A robot's main switch is also its emergency stop, so it has to stay put when someone slaps it. It needs a mount on a 15 mm wide rail that runs crosswise at deck height. The rail's top has a slot for trapped M3 hexagon heads, usable anywhere along it.

The switch is a rocker that snaps into a cut-out of 19.2 x 12.9 mm in a 2 mm panel. Its frame covers about 21 x 15 mm, and it reaches 17 mm back, plus wires. Its face must stand upright, toward the robot's rear, beside the rail's rear edge, with its body above the rail.

Take 30 N as the push, straight onto the rocker. Students must be able to reach the fixings with an ordinary nut driver after the switch is in. 3,000 a year.

The switch's catches call for a 2 mm panel, and that thickness also suits a folded bracket. I cut it by laser from aluminium sheet and bend it once: a foot on top of the rail, and a web that rises just behind the rail's edge to 30 mm. Dark grey paint finishes it.

The cut-out's centre is 18 mm above the rail, so the switch's body clears the foot. Both fixing holes lie to one side, 22 and 38 mm from the switch's centre, where no wires hang over the nuts. There the web drops to 10 mm to make room for a nut driver.

A push of 30 N at that height bends the fold, about 80 mm long, to about 10 MPa. Because the screws are off to one side, the push also tries to twist the foot: 30 N x 30 mm over screws 16 mm apart gives 56 N on each, besides 15 N of direct load, which M3 holds easily.

The web's two upper corners lie less than 6 mm from the switch's frame, where a slapping hand lands, and sharp corners in 2 mm sheet could cut it. So both are rounded to a radius of 3 mm, and the edges are deburred before painting.

The part in FreeCAD (millimetres):

```python
"""Switch bracket. Its foot lies on the rail, about x = 0; the outline of its web is given as (y, z)."""

import math
import FreeCAD as App
import Part
from FreeCAD import Vector

RAIL = 15
HALF = RAIL / 2
SHEET = 2
BEND_R = 2
PANEL_HOLE = 3.4
SWITCH_Y, SWITCH_UP, SWITCH_CUT, SWITCH_STUDS = -90, 18, (19.2, 12.9), (-52, -68)
SWITCH_FOOT, SWITCH_WEB, SWITCH_H, SWITCH_LOW = (-44, -125), (-76, -104), 30, 10
SWITCH_CORNER = 3  # rounds the web's upper corners, where a slapping hand lands; all edges are deburred before painting


def formed(thickness):
    """The section of the bent sheet, at the far end of the foot."""
    y = SWITCH_FOOT[1]
    centre = Vector(HALF - BEND_R, y, thickness + BEND_R)
    diagonal = Vector(math.sqrt(0.5), 0, -math.sqrt(0.5))
    r = BEND_R + thickness

    face_start = Vector(-HALF, y, thickness)
    face_low = centre + Vector(0, 0, -BEND_R)
    face_high = centre + Vector(BEND_R, 0, 0)
    face_end = Vector(HALF, y, SWITCH_H)
    back_start = Vector(-HALF, y, 0)
    back_low = centre + Vector(0, 0, -r)
    back_high = centre + Vector(r, 0, 0)
    back_end = Vector(HALF + thickness, y, SWITCH_H)

    return Part.Face(Part.Wire([
        Part.LineSegment(back_start, back_low).toShape(),
        Part.Arc(back_low, centre + diagonal * r, back_high).toShape(),
        Part.LineSegment(back_high, back_end).toShape(),
        Part.LineSegment(back_end, face_end).toShape(),
        Part.LineSegment(face_end, face_high).toShape(),
        Part.Arc(face_high, centre + diagonal * BEND_R, face_low).toShape(),
        Part.LineSegment(face_low, face_start).toShape(),
        Part.LineSegment(face_start, back_start).toShape(),
    ]))


SWITCH_OUTLINE = [(SWITCH_FOOT[1], 0), (SWITCH_FOOT[0], 0), (SWITCH_FOOT[0], SWITCH_LOW), (SWITCH_WEB[0] + 2, SWITCH_LOW),
                  (SWITCH_WEB[0], SWITCH_H), (SWITCH_WEB[1], SWITCH_H), (SWITCH_FOOT[1], SWITCH_LOW - 4)]

bracket = formed(SHEET).extrude(Vector(0, SWITCH_FOOT[0] - SWITCH_FOOT[1], 0))

points = [Vector(-RAIL, y, z) for y, z in SWITCH_OUTLINE]
outline = Part.Face(Part.makePolygon(points + points[:1])).extrude(Vector(2 * RAIL, 0, 0))
# the two upper edges that run along x
corners = [e for e in outline.Edges
           if abs(e.CenterOfMass.z - SWITCH_H) < 0.01 and abs(e.CenterOfMass.x) < 0.01]
outline = outline.makeFillet(SWITCH_CORNER, corners)
bracket = bracket.common(outline)

width, height = SWITCH_CUT
cuts = [Part.makeBox(2 * RAIL, width, height, Vector(-RAIL, SWITCH_Y - width / 2, SWITCH_UP - height / 2))]
cuts += [Part.makeCylinder(PANEL_HOLE / 2, 3 * SHEET, Vector(0, y, -SHEET)) for y in SWITCH_STUDS]
bracket = bracket.cut(cuts)

result = bracket.removeSplitter()
Part.show(result)
```
